Below the shell of a robotic mower, sides and tail need a guard that keeps feet away from the cutter and hides the casters. Take x rearward from the drive axle, y from the middle, z from the ground. It hangs from a chassis flange whose underside is at z 137, with holes at (146, ±163), (250, ±157) and (366, ±72). The shell's lower edge lies at z 115 at x 118 and rises 3 degrees to the rear. The drive tyres reach back to x 105. Caster wheels, 72 mm high, sweep 57 mm round (311, ±116). A carrying grip comes down to z 92 at x 356 to 368, y ±48, and fingers enter from below ahead of it. Fence posts and kerbs will scrape it. 30,000 a year.

Scrapes and light knocks call for a tough, cheap plastic: PP, injection moulded with a 3 mm wall.

The guard is a U in plan, open toward the drive wheels, where it starts at x 116 and leaves 11 mm to the tyres. Its lower edge is at z 60. The casters swing inside the wall: at that height they reach only 48 mm from their swivels.

At the top the wall turns inward as a ledge about 33 mm wide, which stiffens the long sides. The upper edge rises at the shell's 3 degrees and stays 2 mm below it. Six bosses stand on the ledge up to the flange and take screws from above, hidden by the shell. The ledge is cut away round the grip and stops 4 mm from it, so the hand's way stays free.

CAD program (CadQuery, mm):

```python
"""Rear skirt."""

import math
import cadquery as cq

WALL = 3.0  # shell, bumper, skirt, chassis lid
TUB_WALL = 3.0
FINE_DRAFT = 0.6  # ribs, bosses and cores
BIG = dict(d=4.2, boss=8.6, pilot=3.3, clear=4.6)  # thread-forming screws for housings
FLANK_X = 118  # where the flank and the skirt leave the wheel arch
RAKE = 3.0  # the lines of flank and skirt rise toward the tail
SKIRT_Z = (60, 104, 113)  # lower edge, foot and top of the chamfer at the arch
SKIRT = [(FLANK_X - 2, 179), (FLANK_X + 9, 187), (230, 185, 900), (386, 173, 68), (392, 0, 600)]  # with a facet toward the wheel
SKIRT_LEDGE = 33
SKIRT_SCREWS = [(146, 163), (250, 157), (366, 72)]
RIM_Z = 140  # top of the tub's flange
GRIP = (356, 368, 48, 92)  # carrying grip under the tail, 31 behind the tub's wall: from x, to x, half width, lower edge
DOWN = (0, 0, -1)
SIDES = (-1, 1)


def tan(degrees):
    return math.tan(math.radians(degrees))


def both(points):
    """Each point on the left side and on the right."""
    return [(x, side * y) for x, y in points for side in SIDES]


def mirrored(half):
    """A whole outline from its half at +y."""
    return [*half, *((p[0], -p[1], *p[2:]) for p in reversed(half) if p[1])]


def outline(corners, inset, plane):
    """A closed wire through corners (x, y, radius), drawn in by inset; the first corner is sharp."""
    points = [cq.Vector(c[0], c[1]) for c in corners]
    turn = math.copysign(1, sum(a.cross(b).z for a, b in zip(points, points[1:] + points[:1])))
    wire = cq.Workplane(plane)
    for k, p in enumerate(points):
        a = (p - points[k - 1]).normalized()
        b = (points[(k + 1) % len(points)] - p).normalized()
        inward = cq.Vector(-a.y - b.y, a.x + b.x) * turn
        p = p + inward * (inset / (1 + a.dot(b)))
        radius = corners[k][2] if len(corners[k]) > 2 else 0
        if radius:
            radius = max(radius - inset * turn * math.copysign(1, a.cross(b).z), 0.4)
            half = math.acos(a.dot(b)) / 2
            reach = radius * math.tan(half)
            start = p - a * reach
            middle = p + (b - a).normalized() * (radius / math.cos(half) - radius)
            wire = wire.lineTo(start.x, start.y).threePointArc(middle, p + b * reach)
        elif k == 0:
            wire = wire.moveTo(p.x, p.y)
        else:
            wire = wire.lineTo(p.x, p.y)
    return wire.close().val()


def level(z):
    return cq.Plane.XY(origin=(0, 0, z))


def raked(z):
    """The plane that rises toward the tail from the height z at the wheel arch."""
    return cq.Plane(origin=(0, 0, z - FLANK_X * tan(RAKE)), xDir=(1, 0, tan(RAKE)), normal=(-tan(RAKE), 0, 1))


def skirt_body(depth):
    low, shoulder, top = SKIRT_Z
    corners = mirrored(SKIRT)
    sections = [
        outline(corners, depth, level(low - depth)),
        outline(corners, depth + 1, raked(shoulder - depth * 0.4)),
        outline(corners, depth * 0.6 + 7, raked(top - depth)),
    ]
    return cq.Workplane(obj=cq.Solid.makeLoft(sections, True))


def skirt_mouth():
    """The skirt is open toward the chassis and toward the wheels, and round the grip."""
    (_, front), (x, middle, _), (tail, rear, _) = SKIRT[1:4]
    half = [
        (60, front - SKIRT_LEDGE),
        (x, middle - SKIRT_LEDGE - 2, 900),
        (tail - SKIRT_LEDGE, rear - SKIRT_LEDGE, 35),
        (tail - SKIRT_LEDGE, GRIP[2] + 4, 3),
        (GRIP[1] + 4, GRIP[2] + 4, 6),
    ]
    corners = mirrored(half)
    root, tip = 140, 50
    sections = [outline(corners, 0, level(root)), outline(corners, (root - tip) * tan(FINE_DRAFT), level(tip))]
    return cq.Workplane(obj=cq.Solid.makeLoft(sections, True))


def boss(x, y, z, d, length):
    """A drafted boss, d across at its tip, whose root lies below."""
    return cq.Workplane(
        obj=cq.Solid.makeCone(d / 2, d / 2 + length * tan(FINE_DRAFT), length, cq.Vector(x, y, z), cq.Vector(*DOWN))
    )


def pilot(x, y, z, screw, depth, lead=0.5, draft=0.55):
    """The cored hole for a thread-forming screw, with a lead-in chamfer at its mouth."""
    r = (screw["pilot"] + 0.1) / 2
    return (
        cq.Workplane("XZ", origin=(x, y, z))
        .polyline([(0, 0), (r + lead, 0), (r, -lead), (r - depth * tan(draft), -depth), (0, -depth)])
        .close()
        .revolve(360, (0, 0, 0), (0, 1, 0))
    )


def make_skirt():
    skirt = skirt_body(0).cut(skirt_body(WALL)).cut(skirt_mouth())
    # bosses up to the tub's flange
    tip = RIM_Z - TUB_WALL
    core = skirt_body(WALL / 2)
    for x, y in both(SKIRT_SCREWS):
        skirt = skirt.union(boss(x, y, tip, BIG["boss"], 30).cut(core))
    for x, y in both(SKIRT_SCREWS):
        skirt = skirt.cut(pilot(x, y, tip, BIG, tip - SKIRT_Z[2] - (x - FLANK_X) * tan(RAKE)))
    return skirt


result = make_skirt()
```
